The dust bin of a robot vacuum holds 0.5 litre, or 0.15 kg, and the owner must see how full it is. We make 200,000 a year.

Datum: body axis and top face; y runs rearward, depths downward. The well is 144 mm wide from y 0.2 to 81.6, with a front bay 101 wide to y −29.4. A niche 21 wide to y −35.4 takes the clasp, and two at x ±54 to ±67.3, to y 87.6 and depth 11.5, take the hinges. Ribs at depth 64.4 carry the rear. Stops 0.1 mm ahead of the main tub keep it against the outlet's gasket.

- **Inlet:** 52 by 11 mm, y −24.5 to −13.5, under a gasket to be pressed to depth 49.8. A 0.5 mm rubber flap covers it, with 3 mm holes at x 0 and ±19.
- **Outlet:** 30 mm, depth 36; its gasket, seated at y 82.7 and leaning 1°, works at 2.2 mm.
- **Filter:** 136 by 56 by 12 mm, before the outlet, on its own gasket. A tab near its top, 20 mm wide, reaches 14 mm forward, and tapered rails up to 1.4 mm high on its front face meet the bin's ribs.
- **Lid:** hinged on 2 mm pins at y 84, depth 6.1, and clasped at the front.
- **Deck:** the bay's opening is 98.2 wide, its underside at depth 6. Fingers reach in at both sides, through wells in the deck from y −24.6 to −4.6.

Clear ABS shows the filling and is moulded with 2.2 mm walls and 1° of draft, which also gives the rear wall the gasket's lean.

The main tub is 143 mm wide and ends at depth 64.4. A shallower front part ends at 49.8, over the inlet. Ahead of the filter they hold about 138 × 61 × 56 mm plus 84 × 30 × 41 mm, some 0.57 litre before the lid's fittings.

Inside, the inlet rises as a chimney to depth 34, so dirt stays in when the air stops. The flap is stretched over three beaded pegs behind it. Tapered ribs wedge the filter onto its gasket, and one more rib blocks a filter put in upside down.

Two sprung catches hold the bin under the deck by 1 mm. Each is 24.8 mm wide, 1.5 thick and free for 24 mm: 3 × 2,200 × 7.0 / 24³ = 3.3 N/mm, so about 4 N releases it. The strain is below 0.5 %, low enough for daily use.

The model, in CadQuery:

```python
"""Bin, upside down: z is the depth below the body's top face."""

import math
import cadquery as cq

DRAFT, FINE = 1, 0.6
THROAT_X = 26
THROAT_Y = (-24.5, -13.5)
FLAP_PEGS, FLAP_HOLE, FLAP_T = [(x, THROAT_Y[1] + 6.1) for x in (-19, 0, 19)], 3, 0.5
PIN_D = 2
BIN_X, BIN_Y, BIN_RIM, BIN_FOOT, BIN_WALL = 71.5, (0.8, 81), 6.1, 64.4, 2.2  # 550 ml ahead of the filter
SNOUT_X, SNOUT_Y, SNOUT_FOOT, RISER_Z = 44, -28.8, 49.8, 34
CATCH_Y, CATCH_X, CATCH_T, CATCH_ROOT, CATCH_BARB = (-27, -2.2), 48.8, 1.5, 32, 1.3  # each takes 4 N to press
FINGER_Y = (-24.6, -4.6)
CLASP_X, CLASP_Y, CLASP_Z, CLASP_HOOK, CLASP_T = 8, -30.2, 19.5, 3, 1.5  # the bin lid's catch; it opens at 7 N
CLASP_STOP = CLASP_Y - CLASP_T - 1.9  # two ears of the bin keep it from being bent further
BIN_LID_Z = 3.1
BIN_HINGE = (BIN_Y[1] + 3, BIN_RIM)
BIN_LUG = (55, 61)
FILTER_Y = 64.2
FILTER_X = 68
FILTER_TAB = (10, 14, 18)
PORT_Z = 36
PORT_D = 30


def polar(radius, angle, about=(0, 0)):
    return about[0] + radius * math.cos(math.radians(angle)), about[1] + radius * math.sin(math.radians(angle))


def hull(plane, *circles):
    """A belt round circles (x, y, radius), which are given anticlockwise."""
    pairs = list(zip(circles, circles[1:] + circles[:1]))
    ways = [math.degrees(math.atan2(b[1] - a[1], b[0] - a[0]) - math.acos((a[2] - b[2]) / math.dist(a[:2], b[:2]))) for a, b in pairs]
    belt = cq.Workplane(plane).moveTo(*polar(circles[0][2], ways[0], circles[0]))
    for (a, b), way, then in zip(pairs, ways, ways[1:] + ways[:1]):
        belt = belt.lineTo(*polar(b[2], way, b))
        belt = belt.threePointArc(polar(b[2], way + (then - way) % 360 / 2, b), polar(b[2], then, b))
    return belt.close()


def block(x0, x1, y0, y1, z0, z1, draft=0.0, r=0.0):
    """A rectangle, with corners of radius r, extruded from z0 to z1; it narrows toward z1 by the draft."""
    if draft < 0:  # drawn from its wide end
        grow = abs(z1 - z0) * math.tan(math.radians(-draft))
        return block(x0 - grow, x1 + grow, y0 - grow, y1 + grow, z1, z0, -draft, r + grow if r else 0)
    outline = cq.Sketch().rect(x1 - x0, y1 - y0)
    if r:
        outline = outline.vertices().fillet(r)
    plane = cq.Plane(((x0 + x1) / 2, (y0 + y1) / 2, z0), (1, 0, 0), (0, 0, z1 - z0))
    return cq.Workplane(plane).placeSketch(outline).extrude(abs(z1 - z0), taper=draft)


def and_left(solid):
    return solid.mirror("YZ", union=True)


def bin_body(inset, top=BIN_RIM):
    """The bin's outer form, inset."""
    x, snout_x, r = BIN_X - inset, SNOUT_X - inset, 4 - inset
    body = block(-x, x, BIN_Y[0] + inset, BIN_Y[1] - inset, top, BIN_FOOT - inset, DRAFT, r)
    return body.union(block(-snout_x, snout_x, SNOUT_Y + inset, 12 - inset, top, SNOUT_FOOT - inset, DRAFT, r))


hinge_y, hinge_z = BIN_HINGE
tub = bin_body(0)

# the two release catches, and the gaps between them and the bin
tub = tub.union(and_left(block(SNOUT_X - 2.5, CATCH_X, *CATCH_Y, BIN_RIM, CATCH_ROOT, FINE)))
tub = tub.union(and_left(block(CATCH_X - CATCH_T, CATCH_X, *CATCH_Y, BIN_RIM, BIN_LID_Z)))
tub = tub.cut(and_left(block(SNOUT_X + 0.3, CATCH_X - CATCH_T, CATCH_Y[0] - 1, CATCH_Y[1] + 1, BIN_LID_Z - 1, CATCH_ROOT - 2, FINE)))
barb = [(CATCH_X - 0.5, BIN_RIM), (CATCH_X + CATCH_BARB, BIN_RIM), (CATCH_X + CATCH_BARB, BIN_RIM + 0.8), (CATCH_X - 0.5, BIN_RIM + 9)]
for y0, y1 in ((CATCH_Y[0] + 0.2, FINGER_Y[0]), (FINGER_Y[1], CATCH_Y[1] - 0.2)):  # they catch under the deck on both sides of the finger's well
    tub = tub.union(and_left(cq.Workplane("XZ", origin=(0, y0, 0)).polyline(barb).close().extrude(y0 - y1)))
tub = tub.union(and_left(block(CATCH_X - 0.5, CATCH_X + 1.5, FINGER_Y[0] + 2, FINGER_Y[1] - 2, BIN_RIM, BIN_LID_Z)))  # a lip for the fingertip

# the hinge's lugs
lug = hull(
    cq.Plane.named("YZ", (BIN_LUG[0] + 2, 0, 0)),
    (hinge_y, hinge_z, 2.4),
    (BIN_Y[1] - 0.8, hinge_z + 3.2, 0.6),
    (BIN_Y[1] - 0.7, hinge_z + 0.6, 0.6),
).extrude(BIN_LUG[1] - BIN_LUG[0] - 2)
tub = tub.union(and_left(lug))
tub = tub.cut(block(-BIN_X, BIN_X, FILTER_Y, BIN_Y[1] + 0.2, BIN_LID_Z, BIN_RIM))  # the hinge's lugs stay clear of the seal

tub = tub.union(block(-CLASP_HOOK - 1, CLASP_HOOK + 1, CLASP_Y + 0.2, SNOUT_Y + 1, BIN_RIM, CLASP_Z, FINE))  # the lid's catch takes this
ear = block(CLASP_X + 0.4, CLASP_X + 1.9, CLASP_STOP - 1.3, SNOUT_Y + 1, BIN_RIM, CLASP_Z + 1, FINE).union(
    block(CLASP_X - 1.4, CLASP_X + 1.9, CLASP_STOP - 1.3, CLASP_STOP, BIN_RIM, CLASP_Z + 1, FINE)
)
tub = tub.union(and_left(ear))

tub = tub.cut(bin_body(BIN_WALL))

tub = tub.union(block(-THROAT_X - 1.2, THROAT_X + 1.2, SNOUT_Y + 1.3, THROAT_Y[1] + 2.8, RISER_Z, SNOUT_FOOT - 1, -DRAFT, 2))  # the riser keeps the dirt in
tub = tub.cut(block(-THROAT_X, THROAT_X, *THROAT_Y, SNOUT_FOOT, RISER_Z, DRAFT, 2))

r, neck = FLAP_HOLE / 2, RISER_Z - FLAP_T - 0.1
peg = (
    cq.Workplane("XZ")
    .polyline([(0, SNOUT_FOOT - 1), (r + 0.6, SNOUT_FOOT - 1), (r + 0.45, RISER_Z), (r + 0.25, RISER_Z), (r + 0.25, neck), (r + 0.45, neck), (r + 0.45, neck - 0.4), (r - 0.4, neck - 2), (0, neck - 2)])
    .close()
    .revolve(360, (0, 0, 0), (0, 1, 0))
    .union(block(-0.6, 0.6, -4, 0, RISER_Z, SNOUT_FOOT - 1, -FINE))
)
for x, y in FLAP_PEGS:  # the flap is stretched over their beads
    tub = tub.union(peg.translate((x, y, 0)))

tub = tub.union(block(-0.65, 0.65, FILTER_Y - FILTER_TAB[1], FILTER_Y - 4, BIN_FOOT - 13, BIN_FOOT - 1, -FINE))  # stops a filter that is put in upside down
tub = tub.union(and_left(block(FILTER_X - 2.4, BIN_X - 1.8, FILTER_Y - 2.15, FILTER_Y - 1.05, BIN_RIM + 6, BIN_FOOT - 1, -FINE)))  # wedge the filter onto its gasket

tub = tub.cut(cq.Workplane("XZ", origin=(0, BIN_Y[1] - 3, PORT_Z)).circle(PORT_D / 2).extrude(-4))
tub = tub.cut(and_left(cq.Workplane("YZ", origin=(BIN_LUG[0], hinge_y, hinge_z)).circle((PIN_D + 0.2) / 2).extrude(BIN_LUG[1] - BIN_LUG[0])))

result = tub
```
